Three motors and a circuit board must stay dry in a pool robot at 4 m depth (39 kPa). Datum: midway between the robot's two roller axes; x across, z up, mm.

- Two track motors on x, at z 90: flanges 56 square at x ±130.5, M4 holes 44 apart, pilot Ø20, shaft Ø12, length 88. Two seals, 22 × 7, on each shaft.
- Pump motor on z: Ø63, length 92, face at z 162. On the roof a metal carrier holds its seals: spigot Ø36, flange Ø66, O-ring 55 × 2, four M4 on Ø46.
- The motors' 12 screws enter from the wet side, each with a sealing washer, Ø9 × 1.2, under its head.
- Board: 82 × 78, centred at x 85, z 139; screws 72 × 68 apart.
- Cable socket: M20 at (−97, 0), in the roof.
- A flat cover closes it with a 3 mm rubber cord, to squeeze 20 to 25%.
- It stands on four ASA pillars at (±140, ±68), z 56, with spigots Ø6.4 × 1.8 and 4.2 screws. The pillars' spacing may differ from the box's by 0.9 in x and 0.5 in y.
- 5,000 a year.

Two 88 mm motors end to end leave 85 mm between them, enough for the 63 mm pump motor. That sets an inside of about 264 × 90 mm.

PP with 30% glass is stiff and takes up hardly any water. It is injection moulded with 3 mm walls, and a slide at each end forms the shaft's seal seats and the motor's screw holes.

The open side faces down, so outside pressure pushes the cover on to its cord. The groove is 2.3 mm deep and squeezes the 3 mm cord by 23%. All 14 cover screws stand outside the groove, where a leaking hole does no harm.

The roof is at z 153 and rises to 162 only over the pump motor. Ribs brace the long sides down to the flange.

The four ears have slots, not round holes: 7.8 × 6.9 mm for the spigots and 5.6 × 4.7 mm for the screws. Their 1.4 and 0.5 mm of room take up the difference in spacing.

The part in CadQuery (millimetres):

```python
"""Motor box."""

import math
import cadquery as cq

PULLEY_Z = 90
BOX_X, BOX_Y, BOX_R, BOX_WALL = 132, 45, 8, 3  # inside, at the flange
BOX_BOTTOM, BOX_CEILING, PUMP_CEILING, PUMP_BAY = 56, 153, 162, 40
FLANGE_W = 15
FLANGE_T = 4.4
GASKET_OUT = 4.8
GROOVE_DEPTH = 2.3
BOX_MOUNT, BOX_SPIGOT = (140, 68), (6.4, 1.8)  # a spigot on each pillar locates the box
MOUNT_ROOM = (1.4, 0.5)  # of spigots and screws in the box's slots, along the motors' axis and across it: box and body shrink differently
COVER_SCREWS = [(x, s * 55.5) for x in (-112, -56, 0, 56, 112) for s in (1, -1)] + [(s * 142.5, y) for y in (-36, 36) for s in (1, -1)]
MOTOR_SEAT = 130.5
MOTOR_FLANGE = 56
MOTOR_HOLES = 44
PUMP_PCD = 46
PILOT_D = 20
SEAL_D = 22
SEAL_W = 7
DRIVE_SEALS = 134
MOTOR_HEADS = 135.2
CARRIER_SPIGOT = 36
CARRIER_RING = (55, 2)
SOCKET_AT = (-97, 0)
BOARD_X = 85
BOARD_Z = 139
BOARD_HOLES = (72, 68)
UPRIGHT = cq.Plane.named("XY")
ALONG_X = cq.Plane.named("YZ")
BOTH = (1, -1)


def tan(degrees):
    return math.tan(math.radians(degrees))


def polar(r, degrees):
    return r * math.cos(math.radians(degrees)), r * math.sin(math.radians(degrees))


def rect(u0, u1, v0, v1, r=0):
    return [(u0, v0, r), (u1, v0, r), (u1, v1, r), (u0, v1, r)]


def outline(corners, at=0, inset=0):
    """A closed wire through corners (x, y, radius), moved in by inset, at a height."""
    points = [cq.Vector(c[0], c[1], at) for c in corners]
    way = math.copysign(1, sum(a.cross(b).z for a, b in zip(points, points[1:] + points[:1])))
    ends = []
    for k, p in enumerate(points):
        a, b = (p - points[k - 1]).normalized(), (points[(k + 1) % len(points)] - p).normalized()
        turn = math.atan2(a.cross(b).z, a.dot(b))
        p = p + cq.Vector(0, 0, way).cross(a + b) * (inset / (1 + a.dot(b)))
        r = corners[k][2] if len(corners[k]) > 2 else 0
        if r:
            r = max(r - inset * math.copysign(1, turn * way), 0.3)
            leg = r * math.tan(abs(turn) / 2)
            ends.append((p - a * leg, p + (b - a).normalized() * (r / math.cos(turn / 2) - r), p + b * leg))
        else:
            ends.append((p,))
    edges = []
    for here, there in zip(ends, ends[1:] + ends[:1]):
        if len(here) > 1:
            edges.append(cq.Edge.makeThreePointArc(*here))
        edges.append(cq.Edge.makeLine(here[-1], there[0]))
    return cq.Wire.assembleEdges(edges)


def prism(corners, start, end, draft):
    """An outline drawn from start to end, narrowing by the draft."""
    return cq.Solid.makeLoft([outline(corners, start), outline(corners, end, (end - start) * tan(draft))], True)


def pin(at, d, start, end, draft=0, plane=UPRIGHT):
    """A round pin or hole, d across at its start."""
    base, length = plane.toWorldCoords((*at, start)), end - start
    if draft:
        return cq.Solid.makeCone(d / 2, d / 2 - length * tan(draft), length, base, plane.zDir)
    return cq.Solid.makeCylinder(d / 2, length, base, plane.zDir)


def group(solids):
    return cq.Workplane("XY").newObject(solids)


def around(count, *solids):
    return [s.rotate(cq.Vector(0, 0, 0), cq.Vector(0, 0, 1), 360 * k / count) for k in range(count) for s in solids]


def fourfold(solid):
    """A feature and its mirror images in x and y."""
    return around(2, solid, solid.mirror("YZ"))


def corners_at(x, y):
    return [(i * x, j * y) for i in BOTH for j in BOTH]


def pilot(d):
    """Core hole for a thread-forming screw."""
    return round(0.8 * d, 1)


def box_outline(out):
    return rect(-BOX_X - out, BOX_X + out, -BOX_Y - out, BOX_Y + out, BOX_R + out)


def box_skin(wall=0):
    out, low = BOX_WALL - wall, BOX_BOTTOM - bool(wall)
    foot = (PUMP_BAY + out + 3, BOX_CEILING + out)
    step = (
        cq.Workplane("XZ")
        .polyline([(PUMP_BAY + out, PUMP_CEILING + 9), foot, (160, BOX_CEILING + out), (160, PUMP_CEILING + 9)])
        .close()
        .extrude(70, both=True)
        .edges(cq.selectors.NearestToPointSelector((foot[0], 0, foot[1])))
        .fillet(2)
    )
    skin = cq.Workplane(obj=prism(box_outline(out), low, PUMP_CEILING + out, 0.6))
    return skin.cut(step).cut(step.mirror("YZ"))


def motor_screws():
    return [(y, PULLEY_Z + z) for y, z in corners_at(MOTOR_HOLES / 2, MOTOR_HOLES / 2)]


def pump_screws():
    return [polar(PUMP_PCD / 2, 45 + 90 * k) for k in range(4)]


def board_screws():
    return [(BOARD_X + x, y) for x, y in corners_at(BOARD_HOLES[0] / 2, BOARD_HOLES[1] / 2)]


def seal_bore(start):
    """The motor's pilot, then a seat for two lip seals with a lead-in."""
    r, end = SEAL_D / 2, start + 2 * SEAL_W + 0.8
    return (
        cq.Workplane("XZ", origin=(0, 0, PULLEY_Z))
        .polyline([(start - 6, 0), (start - 6, PILOT_D / 2 + 0.05), (start, PILOT_D / 2 + 0.05), (start, r - 0.14), (end - 0.8, r), (end, r + 0.3), (end, 0)])
        .close()
        .revolve(360, (0, 0), (1, 0))
        .val()
    )


def box_end_holes():
    return [seal_bore(DRIVE_SEALS)] + [pin(at, 4.4, MOTOR_SEAT - 2, 140, plane=ALONG_X) for at in motor_screws()]


def mount_slots(d, depth, draft=0):
    """One in each of the box's four ears, from below, for a spigot or screw d across."""
    return (
        cq.Workplane("XY", origin=(0, 0, BOX_BOTTOM))
        .pushPoints(corners_at(*BOX_MOUNT))
        .slot2D(d + MOUNT_ROOM[0], d + MOUNT_ROOM[1])
        .extrude(depth, taper=draft)
    )


def spigot_seats():
    d, high = BOX_SPIGOT
    return mount_slots(d, high + 0.2, 1)


top, (mx, my) = BOX_BOTTOM + FLANGE_T, BOX_MOUNT

ear = prism([(mx - 11, BOX_Y + 10), (mx + 4, BOX_Y + 4), (mx + 6.5, my + 6.5, 6), (mx - 6, my + 6.5, 6)], BOX_BOTTOM, top, 2)
ribs = [
    prism(
        rect(x - 1.3, x + 1.3, math.copysign(BOX_Y + 1, y), math.copysign(BOX_Y + 8.2, y)),
        top - 1,
        BOX_CEILING - 12 if abs(x) < 100 else PULLEY_Z,
        0.55,
    )
    for x, y in COVER_SCREWS
    if abs(x) < BOX_X
]
seal_boss = pin((0, PULLEY_Z), SEAL_D + 7, BOX_X, DRIVE_SEALS + 2 * SEAL_W + 0.8, 1.5, ALONG_X)
box = (
    box_skin()
    .union(prism(box_outline(FLANGE_W), BOX_BOTTOM, top, 2))
    .union(group(fourfold(ear)))
    .union(group([pin(at, 7.4, top - 1, BOX_BOTTOM + 14, 1) for at in COVER_SCREWS]))
    .union(group(ribs))
    .union(group(around(2, seal_boss, *[pin(at, 11, BOX_X, MOTOR_HEADS, 3, ALONG_X) for at in motor_screws()])))
)

inside = [pin(at, 6.4, BOARD_Z, BOX_CEILING + 1, -1) for at in board_screws()]
levels = ((PULLEY_Z - MOTOR_FLANGE / 2, MOTOR_SEAT, 2.8), (PULLEY_Z + MOTOR_FLANGE / 2, MOTOR_SEAT, 3.5), (BOX_CEILING + 1, MOTOR_SEAT - 0.4, 4))  # the motors' seats: z, face, half width
inside += fourfold(cq.Solid.makeLoft([outline(rect(face, BOX_X + 2, MOTOR_HOLES / 2 - half, MOTOR_HOLES / 2 + half), z) for z, face, half in levels], True))
box = box.cut(box_skin(BOX_WALL).cut(group(inside)))

gasket_groove = cq.Solid.extrudeLinear(
    outline(box_outline(GASKET_OUT + 1.9), BOX_BOTTOM),
    [outline(box_outline(GASKET_OUT - 1.9), BOX_BOTTOM)],
    cq.Vector(0, 0, GROOVE_DEPTH),
)
carrier_groove = (
    cq.Workplane("XY", origin=(0, 0, PUMP_CEILING + BOX_WALL))
    .circle(sum(CARRIER_RING) / 2 + 1.35)
    .circle(sum(CARRIER_RING) / 2 - 1.35)
    .extrude(-0.75 * CARRIER_RING[1])
)
box = box.cut(gasket_groove).cut(carrier_groove)
box = box.cut(group(around(2, *box_end_holes()) + [pin((0, 0), CARRIER_SPIGOT + 0.2, PUMP_CEILING, PUMP_CEILING + BOX_WALL)]))

holes = [pin(at, pilot(3.5), BOX_BOTTOM, BOX_BOTTOM + 12, 0.6) for at in COVER_SCREWS]
holes += [pin(at, 4.4, PUMP_CEILING, PUMP_CEILING + BOX_WALL) for at in pump_screws()] + [pin(at, pilot(2.9), BOARD_Z, BOX_CEILING - 1, 0.6) for at in board_screws()]
holes += [pin(SOCKET_AT, 20.2, BOX_CEILING, BOX_CEILING + BOX_WALL)]
box = box.cut(group(holes)).cut(mount_slots(4.2, FLANGE_T)).cut(spigot_seats())

result = box
```
